One corner post of a sheet stacker's frame also carries the machine's electrical and air connections. Heights count from the post's lower end.

- Below, it stands on a steel foot plate; a cap plate lies on it at 2,058 mm.
- A cross beam joins its inner face at 1,750 mm, a lengthwise tie its front face at 1,400 mm. Both joints are 200 mm square, centred on the post.
- Loads: 5 kN down, and 1.1 kN lengthwise at 1,750 mm.
- Rear face, on the centre line, M6 screws: terminal box at 1,218 and 1,542; air unit at 718 and 942; earth lug at 1,100.
- Outer face, M6 screws: emergency stop at 1,028 and 1,132.
- Indoors, oily dust.
- Four a year.

The post needs bending strength both ways and flat faces for boxes, so I take square tube, 120 × 120 × 6 mm in S235, sawn to 2,058 mm and drilled. Treated as a free cantilever, it sees 1.1 kN × 1.75 m = 1.9 kN m. With a section modulus of 94 cm³ that is 20 MPa, so stiffness and joint width govern, not strength.

The 6 mm wall takes M6 threads directly, six turns each, which is enough for boxes of a few kilograms and saves welded pads. All seven threaded holes lie on the centre lines of two faces, so the tube is turned only once at the drill.

Foot and cap close the tube when they are welded on. A 25 mm hole in the rear face at 1,930 mm, above both beam joints, lets the hot air out.

The part in CadQuery (millimetres):

```python
"""Terminal post."""

import cadquery as cq

BOTH = (1, -1)
POST = (120, 120, 6)
HEIGHT = 2090
FOOT = (300, 500, 20)
CAP = (200, 150, 12)
POST_L = HEIGHT - CAP[2] - FOOT[2]
VENT = 25
TERMINAL_BOX, TERMINAL_Z, AIR_UNIT, AIR_UNIT_Z, STOP_BUTTON, STOP_BUTTON_Z = (200, 300, 120), 1400, (90, 200, 80), 850, (72, 80, 60), 1100
EAR = 12
EARTH_Z = 1120
SCREW = 6
POST_VENT_Z = 1930


def post_screws(box, z):
    return [(0, z + k * (box[1] / 2 + EAR) - FOOT[2]) for k in BOTH]


def hollow(section, length):
    """A cold-formed hollow section, EN 10219."""
    w, h, wall = section
    outer = cq.Workplane("XY").rect(w, h).extrude(length).edges("|Z").fillet(2 * wall)
    inner = cq.Workplane("XY").rect(w - 2 * wall, h - 2 * wall).extrude(length).edges("|Z").fillet(wall)
    return outer.cut(inner)


width, depth, wall = POST
back = cq.Workplane("XZ", origin=(0, depth / 2, 0))
side = cq.Workplane("YZ", origin=(width / 2, 0, 0))

vent_hole = back.center(0, POST_VENT_Z).circle(VENT / 2).extrude(wall)
back_holes = (
    cq.Workplane("XZ", origin=(0, depth / 2, 0))
    .pushPoints([
        *post_screws(TERMINAL_BOX, TERMINAL_Z),
        *post_screws(AIR_UNIT, AIR_UNIT_Z),
        (0, EARTH_Z - FOOT[2]),
    ])
    .circle(SCREW / 2)
    .extrude(wall)
)
side_holes = side.pushPoints(post_screws(STOP_BUTTON, STOP_BUTTON_Z)).circle(SCREW / 2).extrude(-wall)

result = hollow(POST, POST_L).cut(vent_hole).cut(back_holes).cut(side_holes)
```
